A servo's lead leaves through the end wall of its bottom cover. Design the piece that seals the gap, keeps the lead off the metal edge and stops a tug from reaching the solder joints.

The lead is three wires side by side, each 1.2 mm across. Inside the servo it is soldered to the control board, and also glued to it. Put zero on its centre, at the wall's outer face. The wall is 0.7 thick. Its notch is 4.6 wide and goes from 1.2 below the lead's centre to 1.2 above, where the upper case part closes it. Behind the wall is a room 2 mm long. It is 7.2 wide down to 0.7 below centre, and 5.2 wide down to 1.5 below. Two parts reach into it from the far end: an insulating film on the floor, from 1.2 behind the wall's inner face, and the control board, from 1.4 behind it. The servo's base is 2.2 below centre.

It sees vibration, grease from the gears, and -20 to 60 °C. Per year: 10,000.

Grease, vibration and sealing call for rubber, and NBR stands grease. It is compression moulded, parted through the lead's axis, with a side core for the 3.6 x 1.2 channel.

The neck fills the notch and is 0.25 mm oversize in width and height, so the closing case squeezes it onto the wires. That seals, but it grips only lightly. Above and below the wires, 1.45 mm of rubber is pressed to 1.2, or by 17%. With a modulus of about 5 MPa that gives 0.9 MPa on 2 x 3.6 x 0.7 = 5 mm² of lead, so 4.3 N, and at a friction of 0.5 a hold of some 2 N, perhaps 4 N as the notch confines the rubber. A harder tug slides the lead through the grommet, and then the glue on the control board must keep it off the solder joints.

Two catches behind the wall hold the grommet itself against a tug, both 1.1 long, which keeps them 0.1 clear of the film. The collar is 6.2 wide and grips 0.8 beside the notch on each side. The tongue, 4.2 wide, reaches 0.3 below the notch. Together they follow the stepped room, with 0.5 to spare at each side.

Outside, a flange of 5.7 x 3.4 covers the notch's edges and stays 0.5 above the base. A tapered nose carries on to 2.8 mm from the wall, so the lead bends over rubber that gets gradually thinner.

The part in CadQuery (millimetres):

```python
"""Grommet. Its origin lies on the lead's axis, in the outer face of the case."""

import cadquery as cq

LENGTH, WIDTH = 23, 12
LOW_SEAM = 3.4
HEAD_NOTCH_DEPTH = 0.8
REBATE_LENGTH = 21.6
WELL_FLOOR = 0.7
WIRE_D, LEAD_Z = 1.2, 2.2
GROMMET_FLANGE = (0.9, 5.7, 3.4)  # length, width, height
GROMMET_NOSE, GROMMET_TIP = 1.9, (4.4, 2.2)
GROMMET_NECK = ((LENGTH - REBATE_LENGTH) / 2, 4.6, 2 * (LOW_SEAM - LEAD_Z))
COLLAR_FLOOR = HEAD_NOTCH_DEPTH + WELL_FLOOR  # the cover keeps its whole floor over the screw heads
GROMMET_COLLAR = (1.1, 6.2, LOW_SEAM - COLLAR_FLOOR)  # it catches beside the notch
GROMMET_TONGUE = (GROMMET_COLLAR[0], 4.2, LOW_SEAM - WELL_FLOOR)  # it catches under the notch
GROMMET_SQUEEZE = 0.25  # the closed case presses the neck onto the lead by so much


def lead_channel():
    return cq.Workplane("YZ").slot2D(3 * WIRE_D, WIRE_D)


flange = cq.Sketch().rect(*GROMMET_FLANGE[1:]).vertices().fillet(0.3).reset()
tip = cq.Sketch().rect(*GROMMET_TIP).vertices().fillet(0.3).reset()

grommet = cq.Workplane("YZ").placeSketch(flange).extrude(-GROMMET_FLANGE[0])
nose = (
    cq.Workplane("YZ", origin=(-GROMMET_FLANGE[0], 0, 0))
    .placeSketch(flange, tip.moved(cq.Location(cq.Vector(0, 0, -GROMMET_NOSE))))
    .loft()
)
neck = (
    cq.Workplane("YZ")
    .rect(GROMMET_NECK[1] + GROMMET_SQUEEZE, GROMMET_NECK[2] + GROMMET_SQUEEZE)
    .extrude(GROMMET_NECK[0])
)
grommet = grommet.union(nose).union(neck)
for catch in (GROMMET_COLLAR, GROMMET_TONGUE):
    grommet = grommet.union(
        cq.Workplane("XY", origin=(GROMMET_NECK[0], 0, LOW_SEAM - LEAD_Z - catch[2]))
        .box(*catch, centered=(False, True, False))
    )
grommet = grommet.cut(lead_channel().extrude(WIDTH, both=True))

result = grommet
```
